Our 900 kVA dry-type transformer travels on two bearers, one under each end. Please design the one for the line-terminal end. It comes off before the unit is bolted into its cabinet.

Measure from the outer edge of the two steel feet and from the middle of the frame, front to rear. The feet are 101.6 mm wide and 9.5 mm thick, and lie from 3 to 330 mm either side of the middle. Each has a 14 mm hole, 34.8 mm in from the outer edge and 95 mm from the middle. The posts' side legs stand on the outermost 9.5 mm of the feet.

The bearer carries half of 17,800 N, so 8,900 N. It should reach further out than the feet, front and rear. Without it the unit is 1,802 mm high; delivered, it may be 2,100 mm high and 1,250 mm deep. We need 150 a year.

This is a packing piece that is used for one journey, so it is a length of 89 mm square pine, sawn to 980 mm and drilled twice. The load is light for wood: the feet bear on 2 x 327 x 81 mm between its rounded edges, which gives 8,900 / 53,000 = 0.17 MPa.

The timber stands 2.5 mm outside the feet's outer edge. The posts' side legs are then directly over wood, and only the inner 15 mm of each foot overhangs. It reaches 510 mm in front of the frame's middle and 470 mm behind it, where the feet stop at 330 mm. That puts the two holes 75 and 115 mm from the timber's own middle.

M12 x 80 coach screws go through a 2.5 mm washer and the 9.5 mm foot, and so 68 mm into the wood. The 8 mm pilots are 75 mm deep, so the screws do not bottom, and more than 11 mm of wood is left under the drill point.

The model, in CadQuery:

```python
"""Near skid: the bearer under the line-terminal end.

The origin is the timber's own middle, 42 mm in from the feet's outer edge and 20 mm in front of the frame's middle.
x runs inward under the unit, -y to the front and z up. SKID_AT places the near and the far skid from the middle of the frame.
"""

from math import radians, tan
import cadquery as cq

SIDES = (-1, 1)
DRILL_POINT = 118
SKID, SKID_L, SKID_R = 89, 980, 4
SKID_AT = ((-482, -20), (450, -135))
SKID_PILOT, SKID_PILOT_DEPTH = 8, 75
FOOT_W = 101.6
ANCHOR_OFF, ANCHOR_Y = -16, 95  # fixing holes inside the uprights, from the middle of a pair of feet
FRAME_X = 524
FOOT_X = FRAME_X - FOOT_W / 2


def skid_pilots(end):
    x, y = SKID_AT[end > 0]
    return [(end * FOOT_X + ANCHOR_OFF - x, s * ANCHOR_Y - y, SKID / 2) for s in SIDES]


end = -1

drill = (
    cq.Workplane("XZ")
    .polyline([
        (0, 0),
        (SKID_PILOT / 2, 0),
        (SKID_PILOT / 2, -SKID_PILOT_DEPTH),
        (0, -SKID_PILOT_DEPTH - SKID_PILOT / 2 / tan(radians(DRILL_POINT / 2))),
    ])
    .close()
    .revolve(360, (0, 0, 0), (0, 1, 0))
)

result = cq.Workplane("XY").box(SKID, SKID_L, SKID).edges("|Y").fillet(SKID_R)
for pilot in skid_pilots(end):
    result = result.cut(drill.translate(pilot))
```
